Design the crosspiece that carries two finger units under a gripper's rod. Datum: its underside, and the rod's axis.

- Above: a 10 mm rod ends 5 mm over the underside and must be centred. Its clamp, which reaches up to 14 mm from the axis along the crosspiece and is 43 mm across it, sits flat on top with two M5 screws, 16 mm either side of the axis.
- Below: each unit hangs on two M4 × 10 socket screws, side by side, 10 mm apart. Heads are 7 mm across and 4 mm high, on 7 × 1.2 mm washers. Their nut's thread lies 1.4 to 5.4 mm under the underside, and screw tips may reach 7 mm.
- Setting: the user slides each pair anywhere from 13 to 50 mm from the axis, evenly on both sides, and locks it at 1.5 kN a screw. Heads may pass under the clamp.

Length is limited to 125 mm. We build 2,000 a year, and the mass hangs on a small arm.

The screw heads decide the thickness. Head and washer take 5.2 mm, so a 5.5 mm recess sinks them and lets the clamp sit flat. At 8 mm overall, a 2.5 mm ledge remains under the washer. It bears on about 11 mm² beside the 4.2 mm slot: 1,500 / 11 = 136 MPa, about half of what 6061-T6 yields at.

Each slot is 45 mm long and lets a screw travel from 10.5 to 51.5 mm. That makes the bar 113 mm long. It is only 20 mm wide, and two ears widen it to 43 mm where the clamp's screws need thread.

The rod stands in a 10 mm seat, 3 mm deep. A scale with a tick each millimetre from 15 to 50 mm, every fifth one longer, lets the user set both sides alike. I mill the seat, slots, threads and scale in one set-up from plate, so all of them share one centre.

The part in build123d (millimetres):

```python
"""Bar."""

from build123d import *

EDGE = 0.3  # broken edges and lead-ins
ROD_D = 10
SEAT_DEPTH, SEAT_HOLE = 3, 7  # the hole goes on through the bar
FOOT_L = 43
FOOT_PITCH = 32
BAR_L, BAR_W, BAR_T, BAR_R = 113, 20, 8, 3
EAR_W, EAR_ROOT_R = 10, 3.2
SLOT_L, SLOT_W, SLOT_PITCH, RECESS_W, RECESS_DEPTH = 45, 4.2, 10, 7.4, 5.5
SCREW_OUT = 51.5
SCREW_IN, SLOT_PLAY = SCREW_OUT - SLOT_L + 4, SLOT_W - 4  # where the clamp covers them (inside 16 at its boss), the bar comes off it for setting
SLOT_FROM, SLOT_TO = SCREW_IN + SLOT_PLAY / 2, SCREW_OUT - SLOT_PLAY / 2
TICK_FROM, TICK_TO, TICK_STEP, TICK_MAJOR, TICK_DEPTH = 15, 50, 1, 5, 0.15


def rounded_outline(corners):
    """A sketch through (x, y) or (x, y, radius) corners."""
    with BuildSketch(mode=Mode.PRIVATE) as outline:
        with BuildLine():
            Polyline(*[c[:2] for c in corners], close=True)
        make_face()
        for x, y, radius in (c for c in corners if len(c) == 3):
            fillet(outline.vertices().sort_by_distance((x, y, 0))[0], radius)
    return outline.sketch


def mirrored(half):
    """The corners of a whole outline from those of its +x half."""
    return [*half, *[(-c[0], *c[1:]) for c in reversed(half) if c[0]]]


def bar_corners():
    quarter = [(BAR_L / 2, BAR_W / 2, BAR_R), (EAR_W / 2, BAR_W / 2, EAR_ROOT_R), (EAR_W / 2, FOOT_L / 2, BAR_R)]
    return mirrored([(x, -y, r) for x, y, r in reversed(quarter)] + quarter)


with BuildPart() as bar:
    extrude(rounded_outline(bar_corners()), BAR_T)
    with Locations((0, 0, BAR_T)):
        CounterBoreHole(SEAT_HOLE / 2, ROD_D / 2, SEAT_DEPTH)
    chamfer(bar.edges().group_by(Axis.Z)[0] + bar.edges().group_by(Axis.Z)[-1], EDGE)
    with GridLocations(0, FOOT_PITCH, 1, 2):
        Hole(5 / 2)  # M5, for the clamp
    for width, depth in ((SLOT_W, BAR_T), (RECESS_W, RECESS_DEPTH)):
        with BuildSketch(Plane.XY.offset(BAR_T)):
            with GridLocations(SLOT_FROM + SLOT_TO, SLOT_PITCH, 2, 2):
                SlotCenterToCenter(SLOT_TO - SLOT_FROM, width)
        extrude(amount=-depth, mode=Mode.SUBTRACT)
    # The scale: a tick a millimetre across the middle web, every fifth across the rims too
    ticks = range(TICK_FROM, TICK_TO + 1, TICK_STEP)
    for places, reach in (([x for x in ticks if x % TICK_MAJOR], SLOT_PITCH / 2), ([x for x in ticks if not x % TICK_MAJOR], BAR_W)):
        with BuildSketch(Plane.XZ):
            with Locations(*[(side * x, BAR_T) for x in places for side in (1, -1)]):
                RegularPolygon(TICK_DEPTH, 4)
        extrude(amount=reach, both=True, mode=Mode.SUBTRACT)

result = bar.part
```
